- Inside the end of a drone's boom, it supports the plastic shell round a motor without tying it to the motor's metal plate. It covers the left half of the outline; 400 a year.
- Datum: the motor's axis; x sideways, y toward the boom's middle, z from the shell's seam.
- Top and under shells, 1 mm polycarbonate, meet at z 0. Inside, the pad is about 37 in half width at the motor, rounds off at y -36 and narrows toward the boom.
- The plate is 2 thick, centred on z 0. Its edge lies 1.7 inside the shell, and 2.7 at the nose.
- From about y 133 a seam strip takes over. Ribs on the plate reach x 14 and run along y.
- Between -20 and 45 °C the shell's end moves up to 1 mm along y against the plate.
- Rotor thrust goes through the plate; the shell sees about 3 N of downwash.

The shell must be held up and down but left free along the boom, which is what a groove does. The rim is a C-shaped channel bonded behind the seam, and the plate's edge slides in it. The same bond backs the joint between the two shells.

It follows a curve that changes all the way round, in a section only 6 mm high and 3.3 mm deep from the shell, or 4.3 at the nose. PA12 sintered from powder gives that shape directly, and 3 N asks nothing of it.

The groove is 2.2 mm high for the 2 mm plate. Its floor lies 1.3 mm inside the shell, so the plate has 0.4 mm of room at the sides and 1.4 mm at the nose, enough for 1 mm of shrinkage. The lips overlap the plate by 1.6 mm, so it still can't leave the groove when the shell grows. The rim ends at y 132.9, just before the seam strip, and is cut back to x 14.4 to clear the ribs.

CAD program (CadQuery, mm):

```python
"""Left pad rim."""

import math
import cadquery as cq

GLUE = 0.1
BOOM_D = 36
BOOM_WALL = 1.0
BOOM_DRAFT = 4  # on the flanks of pads and pylon
ROTORS_Y, ROTOR_REACH = 461, 402
POD_ROWS = [(-37.5, 6, 3, -4.5, 2), (-35, 15, 5, -8, 2.2), (-28, 26, 7, -11.5, 2.6), (-15, 35, 8, -13.5, 3), (0, 38, 8, -14, 3), (16, 35.5, 8.5, -14, 3),
            (36, 28, 10, -14.5, 2.7), (60, 22, 13.5, -15.5, 2.3), (95, 19, 17, -17.5, 2.1), (140, 18, 18, -18, 2)]
PYLON_ROWS = [(280, 18, 2), (300, 18.5, 2), (316, 22, 2.2), (332, 28, 2.5), (344, 30.5, 2.8), (354, 29.5, 3), (362, 26.8, 3), (372, 24.8, 3), (388, 23.6, 3),
              (415, 23.4, 3), (580, 23.4, 3), (610, 23, 2.8), (635, 20, 2.3), (665, 18, 2)]  # y, top, fullness
BOOM_TUBE_END = 145
MOTOR_PLATE = 2
MOUNT_RIB_X = 14
MOUNT_NECK = (133, 142)
SPIGOT = 50
PAD_RIM, PAD_PLAY, SHELL_TRAVEL = (1.3, 3.3, 3), 0.4, 1  # its back, its width and half its height; the plate's play in it, and how far the shell's end moves with the weather


def block(x, y, z):
    return cq.Workplane("XY", origin=(x[0], y[0], z[0])).box(x[1] - x[0], y[1] - y[0], z[1] - z[0], centered=False)


def about(middle, size):
    return middle - size / 2, middle + size / 2


def curve(xs, ys):
    """A smooth function through the points that never overshoots them."""
    rates = [(q - p) / (b - a) for a, b, p, q in zip(xs, xs[1:], ys, ys[1:])]
    slopes = [rates[0], *(2 * p * q / (p + q) if p * q > 0 else 0 for p, q in zip(rates, rates[1:])), rates[-1]]

    def value(x):
        k = min(max(sum(a <= x for a in xs) - 1, 0), len(xs) - 2)
        h = xs[k + 1] - xs[k]
        t = (x - xs[k]) / h
        return (1 + 2 * t) * (1 - t) ** 2 * ys[k] + t * (1 - t) ** 2 * h * slopes[k] + t * t * (3 - 2 * t) * ys[k + 1] + t * t * (t - 1) * h * slopes[k + 1]

    return value


def ring(points):
    return cq.Wire.assembleEdges([cq.Edge.makeSpline(points, periodic=True, parameters=list(range(len(points) + 1)))])


def pod(rows, inset, step, count, lean=0.0):
    """A body along y through rows of full ovals, or the room that lies inset under its skin. lean is for halves pulled along z."""
    marks = [0]
    for a, b in zip(rows, rows[1:]):
        marks.append(marks[-1] + math.hypot(b[0] - a[0], b[1] - a[1]))
    columns = [curve(marks, column) for column in zip(*rows)]

    def spot(t, angle):
        y, half, top, mid, bottom, n_above, n_below = (f(t) for f in columns)
        c, s = math.sin(angle), -math.cos(angle)
        high, n = (top - mid, n_above) if s > 0 else (mid - bottom, n_below)
        r = (abs(c) ** n + abs(s) ** n) ** (-1 / n)
        return cq.Vector(r * c * (half - math.tan(math.radians(lean)) * (n - 2) * abs(high * r * s)), y, mid + r * s * high)

    def inside(t, angle):
        normal = (spot(t + 0.2, angle) - spot(t - 0.2, angle)).cross(spot(t, angle + 0.01) - spot(t, angle - 0.01))
        return spot(t, angle) - normal.normalized() * inset

    stations = []
    for a, b in zip(marks, marks[1:]):
        parts = math.ceil((b - a) / step)
        stations += [a + (b - a) * k / parts for k in range(parts)]
    stations.append(marks[-1])
    rings = [[inside(t, k * math.tau / count) for k in range(count)] for t in stations]
    rings[0] = [cq.Vector(p.x, rows[0][0] + inset, p.z) for p in rings[0]]
    rings[-1] = [cq.Vector(p.x, rows[-1][0] - inset, p.z) for p in rings[-1]]
    return cq.Solid.makeLoft([ring(r) for r in rings])


def boom(inset=0.0):
    """A boom about its own axis, with y = 0 midway between its motors."""
    end = lambda way: [(way * (ROTOR_REACH - d), half, top, 0, bottom, n, n) for d, half, top, bottom, n in POD_ROWS]
    pylon = [(y - ROTORS_Y, BOOM_D / 2, top, 0, -BOOM_D / 2, n, 2) for y, top, n in PYLON_ROWS]
    return pod(end(-1) + pylon + end(1)[::-1], inset, 20, 32, lean=BOOM_DRAFT)


def hit(body, start, way):
    """Where a ray from inside a body meets its skin."""
    start, way = cq.Vector(*start), cq.Vector(*way)
    ray = cq.Edge.makeLine(start, start + way * 100).intersect(body)
    return max((v.Center() for v in ray.Vertices()), key=lambda p: (p - start).Length)


def inward(points, inset):
    """An anticlockwise run of points, less its two ends, moved in by inset."""
    moved = []
    for before, here, after in zip(points, points[1:], points[2:]):
        a, b = here - before, after - here
        way = (a * (1 / a.Length**2) + b * (1 / b.Length**2)).normalized()
        moved.append(here + cq.Vector(-way.y, way.x, 0) * inset)
    return moved


MOUNT_END = BOOM_TUBE_END + SPIGOT


def pad_edge():
    """Where the inside of the shell meets its seam, from the pad's nose along one side."""
    room = boom(BOOM_WALL).translate(cq.Vector(0, ROTOR_REACH, 0))
    ray = lambda y, way: hit(room, (0.01, y, 0), way)
    side = [ray(0, (math.sin(k * math.pi / 12), -math.cos(k * math.pi / 12), 0)) for k in range(-1, 7)]
    return side + [ray(y, (1, 0, 0)) for y in (10, 20, 30, 42, 56, 74, 95, 120, 150, MOUNT_END, MOUNT_END + 20)]


def pad_outline(edge, inset, short=0.0):
    """That line moved in, and shortened at the nose."""
    nose, *side = inward(edge, inset)
    side = [(p.x, p.y + short * max(p.y / nose.y, 0)) for p in side]
    return cq.Workplane("XY").spline([*((-x, y) for x, y in side[::-1]), (0, nose.y + short), *side]).close()


def make_left_pad_rim():  # bonded under the pad's seam; the motor mount's plate slides in its groove
    back, width, height = PAD_RIM
    edge = pad_edge()
    return (
        block((GLUE, 50), (-50, MOUNT_NECK[0] - GLUE), about(0, 2 * height))
        .intersect(cq.Workplane(obj=boom(BOOM_WALL + GLUE)).translate((0, ROTOR_REACH, 0)))
        .cut(pad_outline(edge, back).extrude(MOTOR_PLATE / 2 + GLUE, both=True))
        .cut(pad_outline(edge, width, SHELL_TRAVEL).extrude(2 * height, both=True))
        .cut(block((0, MOUNT_RIB_X + PAD_PLAY), (0, MOUNT_END), about(0, 4 * height)))
    )


result = make_left_pad_rim()
```
